This part closes the driven end of a robot vacuum's floating roller frame, carries the motor and houses two spur stages. Datum: roller axis and the frame's end face, outward positive.

- Motor: 27.7 across, on the inner side, face at 0, axis 32.5 forward and 20.3 up; pilot 6.5, two M3 screws 17 apart
- Idler on a 2 mm pin, on the line to the roller, 17.5 from the motor; tip radius 14.4
- Roller gear: tip radius 13.4; its shaft runs in a sealed 8 × 12 × 3.5 bearing from −1.2 to 2.3
- Gears fill 2.2 to 11.4; a screwed cover closes them
- Frame end: arch of radius 23.7. Two 2.9 screws go down into bosses 28.5 above the axis, 9 to each side, 7 inward
- The roller's end has a recess 16.4 across at its mouth and 16 at its floor, from −1 to −2.5
- Nothing lower than 15.4 below the axis
- 0.1 N m at the roller; hair and damp; 60,000 a year

Gear centres, bearing seat and motor face must stay true to each other, so one moulding holds them all. Glass-filled nylon keeps it stiff beside a warm motor.

The body is an egg-shaped box 11.6 deep with a 1.8 floor and side walls of 1.5 to 1.7, drawn closely round the gears. A flange in the shape of the frame's arch closes the frame's end. Low under the roller the box is cut flat, 15.1 below the axis, with a floor there of 1.3, which thins to 1.1 at the open rim.

The bearing is pressed into a seat of 11.92. Its boss, 15 across, stands 2.1 into the frame and 1.1 into the roller's recess, with about 0.6 of gap round it. Hair has to turn three corners to reach the seal.

A lug lies over the frame's bosses. Its two screw slots are open at the end, along the mould's pull, so they need no slide. The idler's pin is pressed into a 1.98 hole, in a post that also carries the gear.

CAD program (build123d, mm):

```python
"""Roller gear case. Closes the frame's driven end and carries the motor; a lug with two open slots takes the frame's screws. A sealed bearing shuts it toward the roller.

The origin is the motor's axis at the frame's end face, with x toward the roller and z outward. What passes through in_roller_box() is drawn
in the robot's axes, where the roller's axis lies at x 37, z 20, the frame's end face at y -86, and outward is -y."""

import math
from itertools import accumulate
from build123d import *

WALL = 2.0
DRAFT = 0.6
FILLET = 1.0
CLEAR_D = 3.3
SMALL_BOSS_D = 4.6  # for 2.2 thread-forming screws
SMALL_PILOT_D = 1.7
SIDES = (1, -1)  # of the x axis
STAGES = [(0.5, 14, 56), (0.6, 12, 48), (0.8, 12, 42)]  # module, pinion, wheel; only the first stage runs in this case
CENTRES = [0, *accumulate(m * (a + b) / 2 for m, a, b in STAGES)]
LEVELS = [(2.6, 5.6), (6, 9.5), (9.9, 14.4)]  # the wheels' faces above the motor's seat
CASE_WALL = 1.8
CASE_FILLET = CASE_WALL / 2
END_PLAY = 0.2
PIN_D = 2
PIN_Z = 0.7
GEAR_RECESS = 1.1
COLLAR_BEARING = (8, 12, 3.5)  # MR128
COLLAR_BEARING_Z = -1.2
MOTOR_PITCH = 17
MOTOR_PILOT = 6.5
ROLLER_X = 37
ROLLER_R = 20
FRAME_R = 21.7
FRAME_Z = 7
FRAME_Y = (-86, 100)
ROLLER_STAGE = (0.8, 20, 32)  # with the first stage 6.4 to 1
TRAIN_ANGLE = 148
ROLLER_CENTRES = [0, CENTRES[1], CENTRES[1] + ROLLER_STAGE[0] * sum(ROLLER_STAGE[1:]) / 2]
ROLLER_CASE_H = 11.6
ROLLER_CASE_R = 17
ROLLER_CASE_Z = (4.9, 6.2)  # its flat floor
ROLLER_CASE_SCREWS = [(-12.6, 0), (29.2, 13.3), (29.2, -13.3)]
FRAME_SCREWS = [(28, -79), (46, -79)]
FRAME_BOSS_Z = 48.5
ACROSS = Plane((0, 0, 0), x_dir=(0, 0, 1), z_dir=(0, 1, 0))  # sketch (z, x), extrude along y


def polar(radius, degrees, about=(0, 0)):
    return about[0] + radius * math.cos(math.radians(degrees)), about[1] + radius * math.sin(math.radians(degrees))


def both(*points):
    """The points and their mirror images across the x axis."""
    return [(x, side * y) for x, y in points for side in SIDES]


def rect(x0, x1, y0, y1, r=0):
    x0, x1, y0, y1 = *sorted((x0, x1)), *sorted((y0, y1))
    return [(x0, y0, r), (x1, y0, r), (x1, y1, r), (x0, y1, r)]


def outline(corners, inset=0.0, z=0.0):
    """A closed sketch through corners (x, y) or (x, y, radius), anticlockwise, offset inward by inset."""
    spots, runs = [Vector(c[0], c[1], z) for c in corners], []
    for k, corner in enumerate(corners):
        a, b = (spots[k] - spots[k - 1]).normalized(), (spots[(k + 1) % len(spots)] - spots[k]).normalized()
        inward = Vector(-a.Y - b.Y, a.X + b.X) / (1 + a.dot(b))
        tip, hand = spots[k] + inward * inset, math.copysign(1, a.cross(b).Z)
        if len(corner) > 2 and corner[2]:
            r = max(corner[2] - hand * inset, 0.2)
            reach = r * abs(a.cross(b).Z) / (1 + a.dot(b))
            runs.append((tip - a * reach, tip + (inward - inward.normalized()) * (hand * r), tip + b * reach))
        else:
            runs.append((tip,))
    edges = []
    for run, following in zip(runs, runs[1:] + runs[:1]):
        edges += [Edge.make_three_point_arc(*run)] if len(run) > 1 else []
        edges += [Edge.make_line(run[-1], following[0])] if (run[-1] - following[0]).length > 1e-6 else []
    return Wire(edges)


def lean(height, draft=DRAFT):
    return abs(height) * math.tan(math.radians(draft))


def pad(corners, z0, z1, draft=DRAFT, inset=0.0, on=Plane.XY):
    """An outline extruded from z0 to z1; it narrows toward z1 by the draft."""
    if not draft:
        return on * Solid.extrude(Face(outline(corners, inset, z0)), (0, 0, z1 - z0))
    return on * Solid.make_loft([outline(corners, inset, z0), outline(corners, inset + lean(z1 - z0, draft), z1)], ruled=True)


def peg(at, d, z0, z1, draft=DRAFT, on=Plane.XY):
    """A round post or hole, d across at z0, that narrows toward z1 by the draft."""
    base = Plane((*at, z0), x_dir=(0.6, 0.8, 0), z_dir=(0, 0, z1 - z0))
    return on * (Solid.make_cone(d / 2, d / 2 - lean(z1 - z0, draft), abs(z1 - z0), base) if draft else Solid.make_cylinder(d / 2, abs(z1 - z0),
        base))


def slab(x0=-600, x1=600, y0=-600, y1=600, z0=-600, z1=600):
    """A box by its limits; those left out lie far away."""
    (x0, x1), (y0, y1), (z0, z1) = sorted((x0, x1)), sorted((y0, y1)), sorted((z0, z1))
    return Solid.make_box(x1 - x0, y1 - y0, z1 - z0, Plane((x0, y0, z0)))


def edges_at(shape, z):
    return shape.edges().filter_by_position(Axis.Z, z - 0.01, z + 0.01)


def eased(solid, z, r=FILLET):
    """The solid with its edges at the height z rounded."""
    return solid.fillet(r, edges_at(solid, z))


def rooted(wall, z, r=FILLET):
    """A wall or post that stands on the plane z, or hangs from it, with a fillet round its root."""
    plate = slab(z0=z, z1=z + math.copysign(5, z - wall.center().Z))
    stand = wall.fuse(plate)
    return stand.fillet(r, [edge for edge in edges_at(stand, z) if edge.center().length < 500]).cut(plate)


def join(*solids):
    add(list(solids))


def cut(*solids):
    add(list(solids), mode=Mode.SUBTRACT)


def egg(length, r0, r1, z0, z1, inset=0.0, draft=DRAFT):
    """Two circles on the x axis and their tangents, extruded from z0 to z1 with draft."""
    slope, wires = math.degrees(math.asin((r1 - r0) / length)), []
    for z, less in ((z0, inset), (z1, inset + lean(z1 - z0, draft))):
        tail = [Vector(*polar(r0 - less, a), z) for a in (90 + slope, 180, 270 - slope)]
        nose = [Vector(*polar(r1 - less, a, (length, 0)), z) for a in (270 - slope, 0, 90 + slope)]
        wires.append(Wire([Edge.make_three_point_arc(*tail), Edge.make_line(tail[2], nose[0]), Edge.make_three_point_arc(*nose),
                           Edge.make_line(nose[2], tail[0])]))
    return Solid.make_loft(wires, ruled=True)


def motor_holes():
    return [peg((0, 0), MOTOR_PILOT + 0.1, -1, 3, 0), *[peg(at, CLEAR_D, -1, 3, 0) for at in both((0, MOTOR_PITCH / 2))]]


def roller_box():
    """The roller's gear case: x runs from the motor to the roller, z outward."""
    x, z = polar(ROLLER_CENTRES[-1], TRAIN_ANGLE, (ROLLER_X, ROLLER_R))
    way = polar(-1, TRAIN_ANGLE)
    return Plane((x, FRAME_Y[0], z), x_dir=(way[0], 0, way[1]), z_dir=(0, -1, 0)).location


def tunnel(r, y0, y1, foot=FRAME_Z):
    """An arch over the roller, open toward the floor."""
    left, right = polar(r, 177, (ROLLER_X, ROLLER_R)), polar(r, 3, (ROLLER_X, ROLLER_R))
    flare = (left[1] - foot) * math.tan(math.radians(3))
    points = [Vector(x, y0, z) for x, z in (left, (ROLLER_X, ROLLER_R + r), right, (right[0] + flare, foot), (left[0] - flare, foot))]
    return Solid.extrude(Face(Wire([Edge.make_three_point_arc(*points[:3]), *[Edge.make_line(points[k], points[(k + 1) % 5]) for k in (2, 3, 4)]])),
                         (0, y1 - y0, 0))


def roller_case_room():
    room = egg(ROLLER_CENTRES[-1], ROLLER_CASE_R - 1, ROLLER_CASE_R + 0.6, ROLLER_CASE_H, CASE_WALL, CASE_WALL - 0.2)
    room = room.cut(in_roller_box(pad(rect(-20, ROLLER_CASE_Z[1], 0, 80), FRAME_Y[0], FRAME_Y[0] - 20, on=ACROSS)))
    return eased(room, CASE_WALL, CASE_FILLET)


def in_roller_box(solid):
    return roller_box().inverse() * solid


y, output, (_, seat_d, width), seat_z = FRAME_Y[0], (ROLLER_CENTRES[2], 0), COLLAR_BEARING, COLLAR_BEARING_Z
body = egg(ROLLER_CENTRES[-1], ROLLER_CASE_R - 1, ROLLER_CASE_R + 0.6, 0, ROLLER_CASE_H)
flange = lambda y0, y1: in_roller_box(tunnel(FRAME_R + WALL, y0, y1).fuse(pad(rect(ROLLER_R + 15, FRAME_BOSS_Z + 2.4, 22, 52), y0, y1, 0, on=ACROSS)))
lug = in_roller_box(pad(rect(FRAME_BOSS_Z, FRAME_BOSS_Z + 2.4, 22, 52), y, y + 11, 0.5, on=ACROSS))
with BuildPart() as case:
    join(body, flange(y - CASE_WALL, y), lug)
    join(rooted(body, CASE_WALL, CASE_FILLET) & flange(y - CASE_WALL - 1, y),
         rooted(lug, 0, CASE_FILLET) & in_roller_box(slab(22.1, 51.9, z1=FRAME_BOSS_Z + 1)))
    cut(roller_case_room(), in_roller_box(pad(rect(-20, ROLLER_CASE_Z[0], 0, 80), y, y - 20, -DRAFT, on=ACROSS)))
    join(*[peg(at, SMALL_BOSS_D + 0.2, 1, ROLLER_CASE_H) for at in ROLLER_CASE_SCREWS],
         peg((ROLLER_CENTRES[1], 0), 5, 1, LEVELS[0][0] + GEAR_RECESS - END_PLAY), peg(output, seat_d + 3, 1, seat_z + width, 0),
         peg(output, seat_d + 3, 1, seat_z - 0.9))
    cut(*motor_holes(), peg((ROLLER_CENTRES[1], 0), PIN_D - 0.02, PIN_Z, 4, 0), peg(output, seat_d - 0.08, seat_z, 4, 0),
        peg(output, seat_d - 1.4, -4, 4, 0),
        *[peg(at, SMALL_PILOT_D, ROLLER_CASE_H, 2) for at in ROLLER_CASE_SCREWS],
        *[in_roller_box(pad(rect(x - CLEAR_D / 2, x + CLEAR_D / 2, at_y - CLEAR_D / 2, at_y + 10, 1.6), FRAME_BOSS_Z - 1, FRAME_BOSS_Z + 4, 0))
          for x, at_y in FRAME_SCREWS])

result = case.part
```
